This cover closes the back of a prosthetic hand over four finger motors and the control board. A clinic takes it off to reach the plugs.

Axes: z from the wrist coupling's end, x from the forearm's axis toward the thumb, y toward the back.

- Four tapped M2 posts, 4.8 mm across, end at (x, z, y) = (-17.1, 90.5, 6.5), (22.1, 90.5, 6.5), (-24, 31.5, 9.5) and (24, 31.5, 6.5). Cap-screw heads are 3.8 mm.
- Motors, 12 mm in diameter and 40 mm long, have their axes at y = 6.4. At z = 100 they stand at x = 32.5, 12.4, -7.4 and -27.4, and neighbours draw together by 1.6 degrees toward the wrist. Their upper ends, where the knuckles begin, lie at z = 99.5, 105, 104 and 101. There each has a flange 1.2 mm thick, with two screw ears of 1.8 mm radius centred 6 mm either side of the axis at y = 1.4.
- The palm shell meets it at y = 5, dipping to about y = 2.2 at z = 53 on the thumb's side. The outside runs flush from a 44 mm circle at z = 18.5 to about 80 mm wide at the knuckles.

Knocks and dust, no water. We need 150 a year.

The plate has to follow a free-form palm outside and four leaning cylinders inside. At 150 a year that suits powder printing in PA12, which needs no mould and doesn't mind the undercuts.

The wall is 1.7 mm. Over each motor I cut a 12.5 mm bore, so a motor has 0.25 mm all round and the plate stays low; in places the wall is thinner there, down to about 0.7 mm over the motor nearest the thumb. That is near the least that powder printing makes soundly, and a hard knock there reaches the motor. So the outside must still rise by 0.5 mm along that motor, fading to nothing at the seam; that leaves about 1.2 mm. Outside, a ridge runs along each motor, and the surface sinks between the ridges.

At each post the plate forms a solid boss 6.2 mm across. It stands on the post with 2 mm of plastic under the screw's head, so tightening squeezes the boss and doesn't bend the skin. The screw hole is 2.3 mm and the head sinks into a 4.2 mm bore. The lower edge follows the seam, with its dip on the thumb's side, and the upper edge is cut back round the knuckles.

The part in FreeCAD (millimetres):

```python
"""Back plate."""

import math
import FreeCAD as App
import Part
from FreeCAD import Vector

FINGER_PITCH, PALM_MID, KNUCKLE_Y = 20.4, 2.5, -4
FAN = 1.6  # degrees between neighbours
FINGERS = {"index": (1.5, 114.5), "middle": (0.5, 120), "ring": (-0.5, 119), "little": (-1.5, 116)}  # place in pitches, knuckle height

FLOOR_BOTTOM = -15
WORM_Y = 23 * 0.6 / 2 + 7 / 2  # pitch radii of the wheel and of the worm
MOTOR_D = 12
MOTOR_LENGTH = 40
MOTOR_EAR = (6, -5, 1.8)
MOTOR_FLANGE = 1.2
WRIST_TOP = 18.5
PALM = [(WRIST_TOP, -22, 22, -22, 22, 2, 2, 0, 2), (24, -25.2, 25.5, -21.4, 21.2, 2.3, 2.2, 0.5, 2), (32, -30.8, 30.6, -20.2, 19.9, 2.8, 2.7, 1, 2), (42, -35, 34.9, -19, 18.1, 3.4, 3.4, 1.5, 2.2),
        (55, -36.3, 37.9, -17.9, 16.2, 4, 4.6, 2, 3.4), (70, -36.7, 39.5, -17, 14.8, 4.5, 5.5, 2, 4.4), (86, -37, 40.9, -16.5, 14.1, 5, 6, 2, 5.2), (100, -37.2, 42.2, -16.3, 14, 5, 6, 2, 6), (109, -37.2, 42.4, -16.2, 14, 5, 6, 2, 6)]
BACK_SEAM = 5
BACK_WALL = 1.7
PALM_TOP = 105.9
SEAM_GAP = 0.2
SEAM_DIP = [(BACK_SEAM, 92, 40), (2, 53, 8), (BACK_SEAM, 45, 8)]  # y, z, radius: on the thumb's side the back plate reaches further round
VALLEY_FLOOR = [(6, 106.2), (8.9, 97.5), (10.9, 90), (12.9, 80), (14.7, 70), (16.3, 60)]  # y, z between the ridges of the back plate
PLATE_SCREWS = [(PALM_MID - 19.6, 90.5, 6.5), (PALM_MID + 19.6, 90.5, 6.5), (-24, 31.5, 9.5), (24, 31.5, 6.5)]  # x, z, y of the post's top
PLATE_SEAT = 2
RIDGE = [(-66, 9.3, 20.6), (-8, 9.9, 17.9)]  # along a finger: z, half width, crest
KNUCKLES = {name: App.Placement(Vector(PALM_MID + k * FINGER_PITCH, KNUCKLE_Y, z), App.Rotation(Vector(0, 1, 0), k * FAN)) for name, (k, z) in FINGERS.items()}


def placed(place, shape):
    return shape.transformed(place.toMatrix())


def belt(circles):
    """The face inside a belt laid anticlockwise round circles (u, v, r); a negative r lies outside it, and none is a corner."""
    spot = lambda c, a: Vector(c[0] + c[2] * math.sin(a), c[1] - c[2] * math.cos(a), 0)
    pairs = list(zip(circles, circles[1:] + circles[:1]))
    ways = [math.atan2(b[1] - a[1], b[0] - a[0]) + math.asin((a[2] - b[2]) / math.dist(a[:2], b[:2])) for a, b in pairs]
    edges = []
    for (a, b), here, then in zip(pairs, ways, ways[1:] + ways[:1]):
        edges.append(Part.LineSegment(spot(a, here), spot(b, here)).toShape())
        if b[2]:
            sweep = (then - here) % math.tau if b[2] > 0 else -((here - then) % math.tau)
            edges.append(Part.Arc(spot(b, here), spot(b, here + sweep / 2), spot(b, then)).toShape())
    return Part.Face(Part.Wire(edges))


def rounded(corners):
    """The face of an anticlockwise polygon whose corners (u, v, r) are rounded."""
    circles = []
    for a, b, c in zip(corners[-1:] + corners, corners, corners[1:] + corners[:1]):
        corner = Vector(b[0], b[1], 0)
        p = (Vector(a[0], a[1], 0) - corner).normalize()
        q = (Vector(c[0], c[1], 0) - corner).normalize()
        r = b[2] if len(b) > 2 else 0
        centre = corner + (p + q).normalize() * (r / math.sin(p.getAngle(q) / 2)) if r else corner
        circles.append((centre.x, centre.y, math.copysign(r, q.cross(p).z)))
    return belt(circles)


def across(face, x0, x1):
    """A side sketch (y, z) as a solid from x0 to x1."""
    side = App.Placement(Vector(x0, 0, 0), App.Rotation(Vector(1, 1, 1), 120))
    return placed(side, face).extrude(Vector(x1 - x0, 0, 0))


def block(x0, x1, y0, y1, z0, z1):
    return Part.makeBox(x1 - x0, y1 - y0, z1 - z0, Vector(x0, y0, z0))


def rod(d, start, along, length):
    return Part.makeCylinder(d / 2, length, Vector(*start), Vector(*along))


def spline(points, start, end):
    """The cubic spline through points at parameters 0, 1, 2..., with the derivatives start and end at its ends."""
    n = len(points) - 1
    slopes, gains = [start], [0]
    for i in range(1, n):
        gain = 1 / (4 - gains[-1])
        slopes.append(((points[i + 1] - points[i - 1]) * 3 - slopes[-1]) * gain)
        gains.append(gain)
    slopes.append(end)
    for i in range(n - 1, 0, -1):
        slopes[i] = slopes[i] - slopes[i + 1] * gains[i]
    inner = [points[i] * 2 - points[i + 1] + (slopes[i] * 2 + slopes[i + 1]) * (1 / 3) for i in range(1, n)]
    poles = [points[0], points[0] + start * (1 / 3), *inner, points[-1] - end * (1 / 3), points[-1]]
    curve = Part.BSplineCurve()
    curve.buildFromPolesMultsKnots(poles, [4] + [1] * (n - 1) + [4], [float(i) for i in range(n + 1)], False, 3)
    return curve.toShape()


def section(z, x0, x1, y0, y1, front, back, mid, shoulder=0, spans=12):
    x, half, edges = (x0 + x1) / 2, (x1 - x0) / 2, []
    for high, powers in ((y1 - mid, (shoulder or back, back)), (y0 - mid, (front, front))):
        if not powers[0]:
            corners = [Vector(x1, mid, z), Vector(x1, mid + high, z), Vector(x0, mid + high, z), Vector(x0, mid, z)]
            edges += [Part.LineSegment(a, b).toShape() for a, b in zip(corners, corners[1:])]
            continue
        turns = [(k * math.pi / 400, powers[k > 200]) for k in range(401)]
        fine = [Vector(x + half * math.copysign(abs(math.cos(t)) ** (2 / power), math.cos(t)), mid + high * (math.sin(t) ** (2 / power) if 0 < k < 400 else 0), z) for k, (t, power) in enumerate(turns)]
        run = [0]
        for a, b in zip(fine, fine[1:]):
            run.append(run[-1] + (b - a).Length)
        points = [fine[0]]
        for k in range(1, spans):
            s = run[-1] * k / spans
            i = max(j for j in range(400) if run[j] <= s)
            points.append(fine[i] + (fine[i + 1] - fine[i]) * ((s - run[i]) / (run[i + 1] - run[i])))
        points.append(fine[-1])
        start, end = [Vector(0, math.copysign(run[-1] / spans, sign * high), 0) for sign in (1, -1)]
        edges.append(spline(points, start, end))
    return Part.Wire(edges)


def even(rows, count):
    """Rows at even steps, on curves that pass through the given ones and never overshoot them."""
    steps = [math.hypot(b[0] - a[0], max(abs(v - u) for u, v in zip(a[1:5], b[1:5]))) for a, b in zip(rows, rows[1:])]
    rates = [[(v - u) / h for u, v in zip(a, b)] for a, b, h in zip(rows, rows[1:], steps)]
    slopes = [rates[0], *([2 * p * q / (p + q) if p * q > 0 else 0 for p, q in zip(a, b)] for a, b in zip(rates, rates[1:])), rates[-1]]
    out = []
    for i in range(count):
        s, k = i * sum(steps) / (count - 1), 0
        while k < len(steps) - 1 and s > steps[k]:
            s, k = s - steps[k], k + 1
        t, h = s / steps[k], steps[k]
        out.append([(1 + 2 * t) * (1 - t) ** 2 * a + t * (1 - t) ** 2 * h * p + t * t * (3 - 2 * t) * b + t * t * (t - 1) * h * q for a, b, p, q in zip(rows[k], rows[k + 1], slopes[k], slopes[k + 1])])
    return out


def laid(rows, wall=0, past=0, count=20):
    """The rows of a body, or of the room that a wall leaves in it."""
    slope = lambda k, i: (rows[min(k + 1, len(rows) - 1)][i] - rows[max(k - 1, 0)][i]) / (rows[min(k + 1, len(rows) - 1)][0] - rows[max(k - 1, 0)][0])
    moved = [[r[0], *(r[i] + wall * math.hypot(1, slope(k, i)) * (1 if i % 2 else -1) for i in range(1, 5)), *r[5:]] for k, r in enumerate(rows)]
    moved[0][0] -= past
    moved[-1][0] += past
    return even(moved, count)


def motor_flange(play=0):
    x, y, r = MOTOR_EAR
    return belt([(0, 0, MOTOR_D / 2 + play), (-x, y, r + play), (x, y, r + play)])


def palm_body(wall=0):
    return Part.makeLoft([section(*row, spans=20) for row in laid(PALM, wall=wall, past=wall)], True, False, False, 8)


def knuckle_rooms():
    """What the palm's covers leave free for the fingers."""
    side = rounded([(0.2, FLOOR_BOTTOM - SEAM_GAP), (30, FLOOR_BOTTOM - SEAM_GAP), (30, 12), (-6.6, 12), (-6.6, -7.8)])
    half = FINGER_PITCH / 2
    rooms = [placed(KNUCKLES[name], across(side, -half - 0.2 - 8 * (k < -1), half + 0.2 + 8 * (k > 1))) for name, (k, _) in FINGERS.items()]
    return block(-60, 60, -40, 40, PALM_TOP, 130).fuse(rooms).removeSplitter()


def flange_room():
    return motor_flange(0.3).translated(Vector(0, WORM_Y, FLOOR_BOTTOM + 1)).extrude(Vector(0, 0, -MOTOR_FLANGE - 1.3))


def motor_room():
    return rod(MOTOR_D + 0.5, (0, WORM_Y, 0), (0, 0, -1), MOTOR_LENGTH - FLOOR_BOTTOM + 0.5)


def back_zone():
    """All that lies on the back plate's side of its seam."""
    dipped = across(rounded([(BACK_SEAM, 0), (40, 0), (40, 130), (BACK_SEAM, 130), *SEAM_DIP]), 0, 60)
    return block(-60, 0, BACK_SEAM, 40, 0, 130).fuse(dipped).removeSplitter()


def valley_zone(drop=0):
    """All that lies over the floor of the valleys between the ridges."""
    floor = [Vector(y - drop, z, 0) for y, z in VALLEY_FLOOR]
    curve = Part.BSplineCurve()
    curve.interpolate(floor)
    rest = Part.makePolygon([floor[-1], Vector(30, floor[-1].y, 0), Vector(30, floor[0].y, 0), floor[0]])
    return Part.Face(Part.Wire([curve.toShape(), *rest.Edges]))


ridge = Part.makeLoft([section(z, -half, half, -5, y, 0, 2.4, 7) for z, half, y in RIDGE], True, True)
outer = [KNUCKLES[name].multVec(Vector(0, 0, FLOOR_BOTTOM)).x for name in ("little", "index")]

plate = palm_body()
plate = plate.cut(across(valley_zone(), *outer).cut([placed(place, ridge) for place in KNUCKLES.values()]))
posts = [rod(6.2, (x, top, z), (0, 1, 0), 15) for x, z, top in PLATE_SCREWS]
room = palm_body(BACK_WALL).cut([across(valley_zone(BACK_WALL), outer[0] - 3, outer[1] + 3), *posts])
plate = plate.cut(room)
slot = block(-3, 3, 0, WORM_Y, FLOOR_BOTTOM - MOTOR_LENGTH - 0.5, 0)
plate = plate.cut([placed(place, slot) for place in KNUCKLES.values()])
plate = plate.cut([placed(place, space) for place in KNUCKLES.values() for space in (motor_room(), flange_room())])
plate = plate.common(back_zone())
plate = plate.cut(knuckle_rooms())
for x, z, top in PLATE_SCREWS:
    plate = plate.cut([rod(2.3, (x, 0, z), (0, 1, 0), 25), rod(4.2, (x, top + PLATE_SEAT, z), (0, 1, 0), 15)])

result = plate.removeSplitter()
Part.show(result)
```
